We need one half of a hinge that joins two solar panels at their corners. Take x from the hinge axis into the panel, y from the hinge's middle toward the corner, z forward from the board's mid-plane. Mind the hand: seen from the front with the corner up, the panel lies to the left of the axis, so x runs to the left. The axis lies at z -1.6. The board is 1.2 mm thick, up to 1.32; its edge is at x 4.2 and its end at y 17. Cells are cropped along a line from x 4.45, y 3.5 to x 12.45, y 11.5.

The other half has two knuckles of 2.4 mm radius, from y 4.9 to 7.9 on either side, and a 3.8 mm coil spring between them. A 1.97 mm pin with 22 mm of grip joins the halves. They fold back to back through 180 degrees and must stop dead flat when open, where two hinges share a knock of 0.055 J. Stay under z 2.9. Vacuum, 15 g at launch. Forty a year.

Small knuckles, M1.6 threads and a knock at the stop call for 7075, milled and black anodised.

Two cheeks, from y 8.2 to 11 on either side, straddle the other half's knuckles with 0.3 mm of float and fill the pin's grip. They are reamed to 2.0 mm for the pin. In front of them a plate ends exactly at x 0. The two halves butt there, 2.6 to 4 mm from the axis, which sets the panels flat.

The board slides into a 1.4 mm slit up to its edge. The arms follow the cropped cell with about 1.2 mm to spare and run on to x 26.5 along the board's end, for a long glued joint. Two M1.6 screws clamp it: their heads sink into the 0.9 mm rear cheek, since the backs must close on each other, and the thread sits in the 1.7 mm front one. The front ends at z 2.4. A round relief of 1.6 mm clears the inner corner for the mating knuckle.

CAD program (FreeCAD, mm):

```python
"""Fork leaf. It is built toward +x, as in the brief, then mirrored: in the result the panel lies toward -x."""

import FreeCAD as App
import Part
from FreeCAD import Vector

CLEARANCE = {1.6: 1.8, 2: 2.2, 2.5: 2.7, 3: 3.2}
SUNK_HEAD = {1.6: 2.6, 2: 4.48, 2.5: 5.6}  # the whole cone; JCIS 10-70 class 1 for M1.6, else ISO 10642
SUNK_BELOW = {1.6: 0.1, 2: 0.15, 2.5: 0.15}  # under the face, so that the standard's largest head is still flush
SUNK_MOUTH = {d: head + 2 * SUNK_BELOW[d] for d, head in SUNK_HEAD.items()}
CELL_CROP = 8
WING_PITCH, WING_T, WING_Y = 78, 1.2, (8.5, 332)  # from hinge axis to hinge axis; the board's thickness; its two ends
WING_NARROW = 34.8
WING_END = 328
HINGE_Y, HINGE_HALF = 315, 11
KNUCKLE_R, FORK_L = 2.4, 2.8
HINGE_PLAY = 0.2  # round a knuckle
FORK = (HINGE_HALF - FORK_L, HINGE_HALF)
LEAF_BACK, LEAF_FRONT, LEAF_REACH, LEAF_NOTCH = -1.6, 2.4, 26.5, 3.5
LEAF_ARM = WING_PITCH / 2 - WING_NARROW  # both leaves of a hinge line seat on the board's one straight edge
LEAF_CLEAR = KNUCKLE_R + HINGE_PLAY
LEAF_SLIT = WING_T + 0.2  # takes a board 10% over its size; epoxy fills the rest
RELIEF_D, RELIEF_SET = 1.6, 0.5  # lets the mating knuckle into a milled corner
LEAF_SCREWS = [(8, 12.5), (22.5, 15)]  # from the axis, from the hinge's middle
SCREW_D = 1.6
BORE_D = 2
UP, DOWN = Vector(0, 0, 1), Vector(0, 0, -1)


def block(x0, x1, y0, y1, z0, z1):
    """A rectangle, extruded along z."""
    return Part.makeBox(x1 - x0, y1 - y0, z1 - z0, Vector(x0, y0, z0))


def prism(points, z0, z1):
    corners = [Vector(x, y, z0) for x, y in points]
    outline = Part.makePolygon(corners + corners[:1])
    return Part.Face(outline).extrude(Vector(0, 0, z1 - z0))


def hinge_rod(x, z, radius, y0, y1):
    return Part.makeCylinder(radius, y1 - y0, Vector(x, y0, z), Vector(0, 1, 0))


LEAF_TOP, LEAF_GUSSET = WING_Y[1] - HINGE_Y, WING_END - CELL_CROP - HINGE_Y
LEAF_OUTLINE = [
    (LEAF_CLEAR, LEAF_GUSSET),
    (LEAF_ARM, LEAF_GUSSET),
    (LEAF_ARM + CELL_CROP, WING_END - HINGE_Y),
    (LEAF_REACH, WING_END - HINGE_Y),
    (LEAF_REACH, LEAF_TOP),
    (LEAF_CLEAR + LEAF_NOTCH, LEAF_TOP),
    (LEAF_CLEAR, LEAF_TOP - LEAF_NOTCH),
]
PLATE_BACK = LEAF_BACK + LEAF_CLEAR


def pair(span):
    return [span, (-span[1], -span[0])]


def leaf_bores():
    holes = [hinge_rod(0, LEAF_BACK, BORE_D / 2, -HINGE_HALF, HINGE_HALF)]
    mouth = SUNK_MOUTH[SCREW_D]
    for x, y in LEAF_SCREWS:
        back, front = Vector(-x, y, LEAF_BACK), Vector(-x, y, LEAF_FRONT)
        holes += [
            Part.makeCylinder(CLEARANCE[SCREW_D] / 2, -LEAF_BACK, back, UP),
            Part.makeCone(mouth / 2, SCREW_D / 2, (mouth - SCREW_D) / 2, back, UP),
            Part.makeCylinder(SCREW_D / 2, LEAF_FRONT, front, DOWN),
        ]
    return holes


def clevis():
    """The corner that grips the board between two cheeks."""
    body = prism(LEAF_OUTLINE, LEAF_BACK, LEAF_FRONT)
    return body.cut(block(LEAF_ARM, LEAF_REACH, 0, LEAF_TOP, -LEAF_SLIT / 2, LEAF_SLIT / 2))


def fold_leaf(knuckles, relief):
    parts = [block(0, LEAF_ARM, -HINGE_HALF, HINGE_HALF, PLATE_BACK, LEAF_FRONT)]  # its edge at x = 0 is the stop
    for y0, y1 in pair(knuckles):
        parts.append(block(0, LEAF_ARM, y0, y1, LEAF_BACK, PLATE_BACK))
        parts.append(hinge_rod(0, LEAF_BACK, KNUCKLE_R, y0, y1))
    body = clevis().multiFuse(parts).removeSplitter()
    z0 = LEAF_BACK - KNUCKLE_R
    return body.cut(Part.makeCylinder(RELIEF_D / 2, PLATE_BACK - z0, Vector(LEAF_CLEAR - RELIEF_SET, relief, z0)))


leaf = fold_leaf(FORK, FORK[0] - RELIEF_SET)
leaf = leaf.mirror(Vector(0, 0, 0), Vector(1, 0, 0))
for hole in leaf_bores():
    leaf = leaf.cut(hole)

result = leaf.removeSplitter()
Part.show(result)
```
